Body of a robot's servo joint. Datum: joint axis z and side axis x, crossing at 0.
- Output end at z = -57.85; bearing and gear case, Ø80, enter there up to -41.35; eight M3 on Ø72, first at 22.5°
- Gear Ø60, rear face at -22.35, with 3 mm screw heads on Ø54; it must touch nothing
- Shaft seal Ø21 × 3 from -22.35; bearing Ø24 × 5 from -18.15, on a 1 mm spring
- Stator Ø60 from -10.35 up; its windings reach 3 mm lower; leads leave toward +x
- Bearing plate: spigot Ø60, face at 15.15, three M3 at radius 35, at 180° and ±52°
- Drive board: Ø79.6 × 1.6 from 28.15 up, cut off at x = 34
- Next limb: spigot Ø79 × 8 at x = 61, ten radial countersunk M3, under a rubber ring on Ø84.8
- Cap seam: z = 35 on axis, rising 21° toward +x
- Neighbouring barrels are Ø87
- 89 N m twist, 35 N m bending, splashes
- 4,000 a year

Two barrels must meet at a right angle, with rooms for gear, motor and wiring inside. At 4,000 a year this suits a die casting in A380 with three cores, one drawn from each opening.

The barrels are Ø87 and Ø86.2, with an 8 mm blend where they meet. The outer wall is 2.5 mm at the high rim and thickens inward with 1.4° of draft. A 6 mm web divides gear from motor. Over the gear's screw heads it is dished to 2.5 mm, which leaves 0.5 mm of air above them.

A sleeve rises from the web and holds the stator, so motor heat flows into the casting. Three ribs beside it take the bearing plate's screws, and eight in the gear room take the output bearing's. A 7 mm slot lets the motor leads out toward the port.

Seats, faces, holes and slot are machined; the seats carry at least 0.6 mm of stock, and up to 2.4 mm in the Ø24 bearing bore. The rest stays as cast and is painted outside.

The part in CadQuery (millimetres):

```python
"""Large housing."""

from math import cos, radians, sin, tan
import cadquery as cq

SHOULDER_OFFSET = 119.85
LEAD_IN = 0.4
CLEAR = {2.5: 2.9, 3: 3.4, 4: 4.5, 5: 5.5, 6: 6.6}
GAP = 1
SOCKET_WALL = 4
STEP = 1
GROOVE = 1.1
SUNK_CONE = 6.3
SHELL, WEB, RIB, DRAFT, CAST_CORNER, STOCK = 2.5, 6, 6.4, 1.4, 1, 0.6
PORT_SET_BACK, WEB_STEP, WEB_HUB, SPLINE_ROOM, BEARING_SINK = 0.4, 1.5, 29, 0.8, 0.5
CASE_FLANGE = 3
CASE_RELIEF = 0.5
TAP_DEPTH = 6.5
SHAFT_SEAL = (15, 21, 3)
FRONT_BEARING = (15, 24, 5)
FRONT_SEAT = 3.2
HUB_TOP = 8.5
STATOR_START = 9
END_WINDING = 3
STATOR_SHOULDER = 0.5
PLATE_DEPTH = 7
PLATE_FLANGE = 3
LEAD_SLOT, LEAD_SLOT_DEPTH = 7, 8.5

# The joint's axis is z, with the cap above and the output below; the side port looks along +x.
r = 43.5  # barrel
port = 61  # from the joint's axis to the port's mouth
out = SHOULDER_OFFSET - port - GAP  # from the port's axis to the output end
rim = 35  # the slanted rear end, on the axis
slant = 21
blend = 8
band = 8  # width of the flat ring, and depth of the socket
couplers = 10
post_r, post_angle = 35, 52
screw = 3
screws = 8  # in the output bearing's outer ring
cross_d, cross_w = 80, 13  # crossed roller bearing
outer_circle = 72
spline_d = 60  # strain wave gear
cup_d, cup_l = 44, 26.5
cup_sink = 4.5  # its boss lies this deep in the bearing's inner ring
stator_d, stator_l = 60, 24  # frameless motor

socket_r = r - SOCKET_WALL
sleeve_r = stator_d / 2 + SHELL
board_r = r - 3.7
z_flange = BEARING_SINK - out
z_cup = z_flange + cross_w
z_case = z_cup + CASE_FLANGE
z_boss = z_cup - cup_sink
z_gear = z_boss + cup_l
z_plate = z_gear + STATOR_START + stator_l + 0.5 + PLATE_DEPTH
z_sleeve = z_plate - PLATE_FLANGE
rim_rise = r * tan(radians(slant))
rim_plane = cq.Plane(
    origin=(0, 0, rim),
    xDir=(cos(radians(slant)), 0, sin(radians(slant))),
    normal=(-sin(radians(slant)), 0, cos(radians(slant))),
)
post_angles = (post_angle, 180, -post_angle)


def polar(r, angle):
    return r * cos(radians(angle)), r * sin(radians(angle))


def circle_of(d, count, start=0):
    return [polar(d / 2, start + 360 * k / count) for k in range(count)]


def lean(length, angle=DRAFT):
    return length * tan(radians(angle))


def turned(corners):
    """A round piece from its half section (r, z). A third number rounds that corner, or chamfers it if it is negative."""
    section = cq.Sketch().face(cq.Wire.makePolygon([cq.Vector(c[0], c[1], 0) for c in corners], close=True))
    for x, y, size in (c for c in corners if len(c) == 3):
        corner = section.reset().vertices(cq.selectors.NearestToPointSelector((x, y, 0)))
        section = corner.fillet(size) if size > 0 else corner.chamfer(-size)
    return cq.Workplane("XZ").placeSketch(section.reset()).revolve(360, (0, 0), (0, 1))


def holes(spots, d, z0, z1):
    """Cutters for holes along z."""
    return cq.Workplane("XY", origin=(0, 0, z0)).pushPoints(spots).circle(d / 2).extrude(z1 - z0)


def housing_skin():
    """Two barrels and their blend, longer than the housing."""
    barrel = cq.Workplane("XY").cylinder(4 * r, r).rotate((0, 0, 0), (0, 0, 1), 180)
    side = (
        cq.Workplane(cq.Plane(origin=(0, 0, 0), xDir=(0, 0, 1), normal=(1, 0, 0)))
        .circle(r - PORT_SET_BACK)
        .extrude(2 * r)
    )
    return barrel.union(side).edges("%BSPLINE").fillet(blend)


def rib(r, angle, z, width, height):
    """A drafted rib with a round nose at r, which runs out into the wall."""
    wide = width + 2 * lean(abs(height))
    return (
        cq.Workplane("XY", origin=(r + 6, 0, z))
        .slot2D(12 + width, width)
        .workplane(offset=height)
        .slot2D(12 + wide, wide)
        .loft(ruled=True)
        .rotate((0, 0, 0), (0, 0, 1), angle)
    )


def gear_core():
    """The room for the output bearing and the gear, as cast. The web is dished over the circular spline's screws."""
    end, shoulder, floor = -out - STOCK, z_case - STOCK, z_gear - WEB_STEP
    dish, dish_r = z_gear + screw + CASE_RELIEF, spline_d / 2 + SPLINE_ROOM
    hub_r = min(WEB_HUB / 2, cup_d / 2 - SPLINE_ROOM)  # the hub stays clear of the circular spline
    seat_r, wall_r, seal_r = cross_d / 2 - STOCK, cross_d / 2 - STEP - 0.2, SHAFT_SEAL[1] / 2 - STOCK
    core = turned([
        (0, -2 * r), (r + 3, -2 * r), (r + 3, end), (seat_r, end), (seat_r - lean(shoulder - end), shoulder),
        (wall_r, shoulder), (wall_r - lean(floor - shoulder), floor, CAST_CORNER),
        (dish_r + 0.4, floor, 0.6), (dish_r, dish, CAST_CORNER), (hub_r + 0.4, dish, 0.6), (hub_r, z_gear - STOCK),
        (seal_r, z_gear - STOCK), (seal_r - 0.3, z_gear + FRONT_SEAT - STOCK), (0, z_gear + FRONT_SEAT - STOCK),
    ])
    for k in range(screws):
        core = core.cut(rib(outer_circle / 2, (k + 0.5) * 360 / screws, shoulder, screw + 2.6, z_gear - z_case))
    return core


def motor_core():
    """The room round and in the stator's sleeve, and all above the slanted rim, as cast."""
    floor, sleeve_top, hub_top, high = z_gear + WEB, z_sleeve + STOCK, z_gear + HUB_TOP, rim + rim_rise + 1
    wall_r, bore_r, seal_r = r - SHELL, stator_d / 2 - STOCK, SHAFT_SEAL[1] / 2 - STOCK
    outer_floor, hub_r = floor - WEB_STEP, WEB_HUB / 2
    core = turned([
        (0, high), (wall_r, high), (wall_r - lean(high - outer_floor), outer_floor, CAST_CORNER),
        (sleeve_r + lean(sleeve_top - outer_floor), outer_floor, CAST_CORNER), (sleeve_r, sleeve_top),
        (bore_r, sleeve_top), (bore_r - lean(sleeve_top - floor, 2), floor, CAST_CORNER),
        (hub_r + 0.3, floor, CAST_CORNER), (hub_r, hub_top),
        (seal_r + 0.1, hub_top), (seal_r - 0.3, z_gear + FRONT_SEAT - STOCK), (0, z_gear + FRONT_SEAT - STOCK),
    ])
    for angle in post_angles:
        core = core.cut(rib(sleeve_r + 1.5, angle, sleeve_top, RIB - 1, z_gear - sleeve_top))
    for angle in (-115, 115):
        core = core.cut(rib(sleeve_r, angle, z_sleeve - 3, 2, z_gear + 3 - z_sleeve))
    collar = turned([
        (board_r, floor), (r + 3, floor), (r + 3, 2 * r), (0, 2 * r), (0, high - 1),
        (board_r - lean(high - floor), high - 1),
    ])
    above_rim = cq.Workplane(rim_plane).rect(6 * r, 6 * r).extrude(4 * r)
    return core.union(collar.intersect(above_rim))


def port_core():
    """The side port as cast: it ends on the gear's chamber, and opens into the room round the sleeve."""
    end, bore_r, sill = port + STOCK, socket_r - STEP, z_gear + WEB - WEB_STEP + CAST_CORNER + 0.2
    core = (
        cq.Workplane("XY")
        .polyline([(0, 0), (0, bore_r - lean(end)), (end, bore_r), (end, r + 3), (2 * r, r + 3), (2 * r, 0)])
        .close()
        .revolve(360, (0, 0), (1, 0))
    )
    return core.cut(turned([
        (0, -r - 9), (-r + 1, -r - 9), (-r + 1, sill), (-r + SHELL + 2, sill), (-r + SHELL + 2, r + 9), (0, r + 9),
    ]))


housing = housing_skin().cut(gear_core()).cut(motor_core()).cut(port_core())

stator_seat, bearing_seat, hub_top = z_gear + STATOR_START + END_WINDING, z_gear + FRONT_SEAT, z_gear + HUB_TOP
cross_r, seal_r, bearing_r, stator_r = cross_d / 2, SHAFT_SEAL[1] / 2, FRONT_BEARING[1] / 2, stator_d / 2

# output end: one bore for the gear case and the crossed roller bearing, and the seat of the shaft seal
housing = housing.cut(turned([
    (0, -out - 2), (r + 1, -out - 2), (r + 1, -out), (cross_r, -out, -LEAD_IN), (cross_r, z_case),
    (WEB_HUB / 2 + 1, z_case), (WEB_HUB / 2 + 1, z_gear), (seal_r, z_gear, -LEAD_IN), (seal_r, hub_top), (0, hub_top),
]))

# rear end: seat of the front bearing, room for the end windings, and seat of the stator and the bearing plate
housing = housing.cut(turned([
    (0, bearing_seat), (bearing_r, bearing_seat), (bearing_r, hub_top - LEAD_IN), (bearing_r + LEAD_IN, hub_top),
    (stator_r - STATOR_SHOULDER, hub_top), (stator_r - STATOR_SHOULDER, stator_seat), (stator_r, stator_seat),
    (stator_r, z_sleeve, -LEAD_IN), (board_r, z_sleeve), (board_r, z_sleeve + 2), (0, z_sleeve + 2),
]))
housing = housing.cut(holes([(stator_r + 1.5, 0)], LEAD_SLOT, z_sleeve, z_sleeve - LEAD_SLOT_DEPTH))  # way out for the motor's leads

# tapped holes
ring_screws = circle_of(outer_circle, screws, 180 / screws)
posts = [polar(post_r, a) for a in post_angles]
housing = housing.cut(holes(ring_screws, screw, z_case, z_case + TAP_DEPTH))
housing = housing.cut(holes(posts, 3, z_sleeve, z_sleeve - 6))

# Bore, groove for the flat ring and countersunk holes of a socket.
socket = (
    cq.Workplane(cq.Plane(origin=(port, 0, 0), xDir=(0, 0, -1), normal=(0, -1, 0)))
    .polyline([
        (0, -band), (socket_r, -band), (socket_r, -LEAD_IN), (socket_r + LEAD_IN, 0), (r - GROOVE, 0),
        (r - GROOVE, -band), (r + 3, -band), (r + 3, 3), (0, 3),
    ])
    .close()
    .revolve(360, (0, 0), (0, 1))
)
housing = housing.cut(socket)

d = CLEAR[3]
coupler = turned([
    (0, 0.1), (0, -SOCKET_WALL), (d / 2, -SOCKET_WALL), (d / 2, (d - SUNK_CONE) / 2), (SUNK_CONE / 2 + 0.1, 0.1),
]).translate((port - band / 2, 0, r - GROOVE))
for k in range(couplers):
    housing = housing.cut(coupler.rotate((0, 0, 0), (1, 0, 0), (k + 0.5) * 360 / couplers))

result = housing
```
